Seven pillars join the frame plate of a small drone to the polycarbonate guard below it. With 1,000 craft a year, that makes 7,000.

Requirements, measured from the pillar's lower end:
- The plate's underside lies 18 mm up. An M3 screw comes down through it and enters the pillar by 4.5 mm.
- The lower end stands on a boss of the guard, 6.8 mm across with a 3.4 mm screw hole. Ribs round it stand 1 mm higher and leave a round recess 7.2 mm across. An M3 screw enters from below by 4 mm and clamps with about 250 N. The polycarbonate must not be crushed.
- On some pillars a printed sleeve with a 5.2 mm bore surrounds the top 10 or 12 mm. The pillar is pushed into it from below.
- The pillar must be held still while its upper screw is tightened, before the guard is on.
- Seawater, vibration and crashes. Both screws are stainless steel, with a nylon patch that keeps them from working loose.

The polycarbonate under the foot sets the shape. A plain 5 mm pillar would bear on 19.6 - 8.9 = 10.7 mm² round the screw hole, at 23 MPa. A 6 mm hexagon bears on 22 mm² and brings that down to 11 MPa. It measures 6.93 mm over its corners, so it still drops into the 7.2 mm recess.

I therefore turn the pillar from 6 mm hexagon bar in 6061 aluminium and leave the hexagon on the lowest 1 mm only. It also takes a thin spanner. The rest is turned to 5 mm, which slides into the sleeves with 0.2 mm of play, and the upper edge is bevelled by 0.3 mm to lead it in.

A 2.5 mm hole runs right through, with 7 mm of M3 thread at each end. The screws enter 4.5 and 4 mm, so neither bottoms. Anodising protects the outside from salt. In the threads the stainless screws wear it through, and seawater there would eat the aluminium, so both screws go in with PTFE barrier paste.

The part in CadQuery (millimetres):

```python
"""Standoff."""

import math
import cadquery as cq

M3_TAP_DRILL = 2.5
STANDOFF_L = 18
STANDOFF_D, STANDOFF_THREAD, STANDOFF_EDGE = 5, 7, 0.3
STANDOFF_AF, STANDOFF_FOOT = 6, 1  # a hexagon, sunk in the guard's seat, takes a spanner and bears on 22 mm2 of polycarbonate

standoff = (
    cq.Workplane("XY")
    .polygon(6, STANDOFF_AF / math.cos(math.pi / 6))
    .extrude(STANDOFF_FOOT)
    .faces(">Z").workplane()
    .circle(STANDOFF_D / 2)
    .extrude(STANDOFF_L - STANDOFF_FOOT)
    .faces(">Z").edges().chamfer(STANDOFF_EDGE)
    .faces(">Z").workplane().hole(M3_TAP_DRILL)
    .faces(">Z").workplane().hole(3, STANDOFF_THREAD)
    .faces("<Z").workplane().hole(3, STANDOFF_THREAD)
)

result = standoff
```
